This part carries a rear swivel caster of a rack-lifting robot and is a floor for electrical units. From the point on the floor midway between the drive wheels (x sideways, y rearward), the caster's top lies 126 mm up and takes four M8 on a 70 mm square about (153, 262); it brings up to 1.5 kN and trails by 22 mm. The steel frame offers a 5 mm wall at x = 70 to 75 with 20 mm tabs at y = 210 and 295, a cross wall ending at y = 175 and a rail face at x = 230.5, while a 16 mm deck post stands at (128, 262), units above need M4 on 76 x 56 about (123, 218) and 40 x 40 about (182, 278), a charging socket and a key switch fill the room beyond x = 205 as far as y = 210, and the robot's corner is rounded from y = 281 into a 45 degree bevel, whose inner face lies on x + y = 531. We need 300 a year, half for each side of the robot, indoors.

A caster's load, a post and two units meet on one level, so a flat plate does it all. I cut it by laser from 10 mm S235 and weld it to the frame on three sides.

The thickness gives the M8 threads 10 mm. Taken as a cantilever from the inner wall, with the caster trailing outward, the load acts at 78 + 22 = 100 mm. That is 150 N m on the 97 mm of plate that the slots leave: 150 000 / (97 x 10² / 6) = 93 MPa. The other two edges lower it further.

Two slots at the inner edge take the wall's tabs and locate the plate for welding. The front outer corner is cut back to x = 190 and y = 214, clear of the charging socket and the switch. The rear outer corner is slanted, clear of the robot's bevel.

All holes go straight through, so the same plate, turned over, serves the other side. The threads are cut after welding, when the plate has stopped moving. The laser only marks the M4 holes: their core of 3.3 mm is too small for it in 10 mm plate, so they are drilled before welding.

CAD program (CadQuery, mm):

```python
"""Caster plate."""

import cadquery as cq

BODY_X = 237
FLAT_Y = 281
COVER_T = 2.5
PORT_Y = 165.5
PORT_W = 75
POST_X, POST_Y, POST_D = 128, 262, 16
WALL_T = 5
RAIL_T = 4
RAIL_X = BODY_X - COVER_T
BULKHEAD_Y = 170
TUNNEL_X = 70
BAY_Y = BULKHEAD_Y + WALL_T
TAB_L = 20
TAB_PLAY = 0.2
TUNNEL_TAB_Y = (210, 295)
CASTER_X = 153
CASTER_Y = 262
CASTER_BOLTS = 70
SHELF_T = 10
SHELF_X, SHELF_Y, SHELF_HOLES = 123, 218, (56, 76)
CONTACTOR_AT, CONTACTOR_HOLES = (182, 278), (40, 40)

INSIDE_RAIL = RAIL_X - RAIL_T
TUNNEL_TABS = [(TUNNEL_X + WALL_T / 2, y) for y in TUNNEL_TAB_Y]

SHELF_END = CASTER_Y + 50


def make_caster_plate():
    """It carries a rear caster, and is a shelf for the electrics. x and y count from the middle between the drive wheels; z = 0 is halfway through the plate, 131 above the floor."""
    top, notch = SHELF_T / 2, (190, PORT_Y + PORT_W / 2 + 11)
    corners = [
        (TUNNEL_X, BAY_Y),
        (notch[0], BAY_Y),
        notch,
        (INSIDE_RAIL, notch[1]),
        (INSIDE_RAIL, FLAT_Y - 2),
        (210, SHELF_END),
        (TUNNEL_X, SHELF_END),
    ]
    plate = cq.Workplane("XY", origin=(0, 0, -top)).polyline(corners).close().extrude(SHELF_T)
    for x, y, radius in [(*notch, 4), (INSIDE_RAIL, notch[1], 4), (210, SHELF_END, 6)]:
        plate = plate.edges("|Z").edges(cq.selectors.NearestToPointSelector((x, y, 0))).fillet(radius)

    slots = cq.Workplane("XY").pushPoints(TUNNEL_TABS).box(WALL_T + TAB_PLAY, TAB_L + TAB_PLAY, SHELF_T)
    return (
        plate.cut(slots)
        .faces(">Z").workplane(origin=(POST_X, POST_Y, top))
        .hole(POST_D + TAB_PLAY)
        .faces(">Z").workplane(origin=(CASTER_X, CASTER_Y, top))
        .rarray(CASTER_BOLTS, CASTER_BOLTS, 2, 2).hole(8)
        .faces(">Z").workplane(origin=(SHELF_X, SHELF_Y, top))
        .rarray(SHELF_HOLES[1], SHELF_HOLES[0], 2, 2).hole(4)
        .faces(">Z").workplane(origin=(*CONTACTOR_AT, top))
        .rarray(*CONTACTOR_HOLES, 2, 2).hole(4)
    )


result = make_caster_plate()
```
